A thin steel band seals the slot of a linear slide and has to rise over the moving table. Your part sits at each end of the table and leads the band down again at up to 150 mm/s.

Datum: the table's end face is x = 0, the slide's centre line y = 0, its underside z = 0. The table end has M2 threads, 8 deep, at y ±16, z 27.5. The slide's crown is 26 mm wide with its top at z 33; below z 21 the body is 40 wide. The band is 16.5 wide and 0.08 thick. It lies on the crown, held by magnets, and crosses the table at z 37 in a channel 17.5 wide. It mustn't bend tighter than 13 mm radius.

A plate may cover the part at z 40. At overtravel the slide's end fittings come within 19 mm of the table. Forty a year; loads are only the band's own spring.

The band drops 4 mm. Two equal arcs over 15 mm give it a radius of (15² + 4²) / (4 × 4) = 15 mm, so the part is 16 mm long and still has 3 mm left at overtravel.

Inside, a sloping passage 17.5 mm wide falls from z 37.7 to 33.5. At its mouth the band is at most 0.4 mm above the crown, where the magnets take it. The skirts straddle the crown with 0.4 mm each side and end 0.5 mm above the wider body. The top is at 39.5, just under the plate.

Two M2 × 16 screws run through 12 mm of plastic, with 4 mm in the table. Their heads sit in open steps at the outer end, within the part's length.

The passage and thin skirts suit resin printing, which leaves a smooth face for the band. Forty a year wouldn't pay for a mould.

CAD program (build123d, mm):

```python
"""Band guide."""

from functools import cache
from build123d import *

UP = (0, 0, 1)
RIGHT = (1, 0, 0)
SIDES = (-1, 1)
CROWN_H = 33
TABLE_L = 40
SKIRT_H = 21.5
SKIRT_GAP = 26.8
CHANNEL_W = 17.5
CHANNEL_H = 37
GUIDE_L, GUIDE_W, GUIDE_TOP, GUIDE_Y, GUIDE_SCREW_H, GUIDE_GRIP = 16, 38, 39.5, 16, 27.5, 12
FIELD_W, RECESS_W, GUIDE_STEP = 21, 17, 0.6  # the raised field on a band guide


def at(point, out=UP):
    """A place on a face whose normal is out."""
    return Location(Plane(point, z_dir=out))


def block(x0, x1, y0, y1, z0, z1, mode=Mode.ADD):
    with Locations(((x0 + x1) / 2, (y0 + y1) / 2, (z0 + z1) / 2)):
        Box(abs(x1 - x0), abs(y1 - y0), abs(z1 - z0), mode=mode)


def drill(points, out, d, depth):
    with Locations(*[at(p, out) for p in points]):
        Cylinder(d / 2, depth, align=(Align.CENTER, Align.CENTER, Align.MAX), mode=Mode.SUBTRACT)


def outline(points, plane=Plane.XY):
    with BuildSketch(plane) as sketch:
        with BuildLine():
            Polyline(*points, close=True)
        make_face()
    return sketch.sketch


@cache
def make_band_guide():
    """Presses the band back on its seat beyond the table. Here x = 0 is the middle of the table, and its end face lies at x = 20."""
    x0, x1, mouth = TABLE_L / 2, TABLE_L / 2 + GUIDE_L, CROWN_H + 0.5
    with BuildPart() as guide:
        block(x0, x1, -GUIDE_W / 2, GUIDE_W / 2, SKIRT_H, GUIDE_TOP)
        fillet(guide.edges().filter_by(Axis.Z).group_by(Axis.X)[-1], 3)
        chamfer(guide.edges().group_by(Axis.Z)[-1].filter_by(lambda edge: edge.center().X > x0 + 1), 1.2)
        block(x0, x1, -SKIRT_GAP / 2, SKIRT_GAP / 2, SKIRT_H, mouth, Mode.SUBTRACT)
        extrude(outline([(x0, mouth), (x1, mouth), (x0 + 1, CHANNEL_H + 0.7), (x0, CHANNEL_H + 0.7)], Plane.XZ), CHANNEL_W / 2, both=True, mode=Mode.SUBTRACT)
        block(x0 + 4, x1, -RECESS_W / 2, RECESS_W / 2, GUIDE_TOP - GUIDE_STEP, GUIDE_TOP, Mode.SUBTRACT)
        block(x0, x0 + GUIDE_STEP, -CHANNEL_W / 2, CHANNEL_W / 2, mouth, GUIDE_TOP, Mode.SUBTRACT)
        drill([(x1, j * GUIDE_Y, GUIDE_SCREW_H) for j in SIDES], RIGHT, 2.4, GUIDE_L)
        for j in SIDES:
            block(x0, x1, j * FIELD_W / 2, j * GUIDE_W / 2, GUIDE_TOP - GUIDE_STEP, GUIDE_TOP, Mode.SUBTRACT)
            block(x0 + GUIDE_GRIP, x1, j * SKIRT_GAP / 2, j * GUIDE_W / 2, SKIRT_H, GUIDE_SCREW_H + 2.5, Mode.SUBTRACT)
    return guide.part


result = make_band_guide()
```
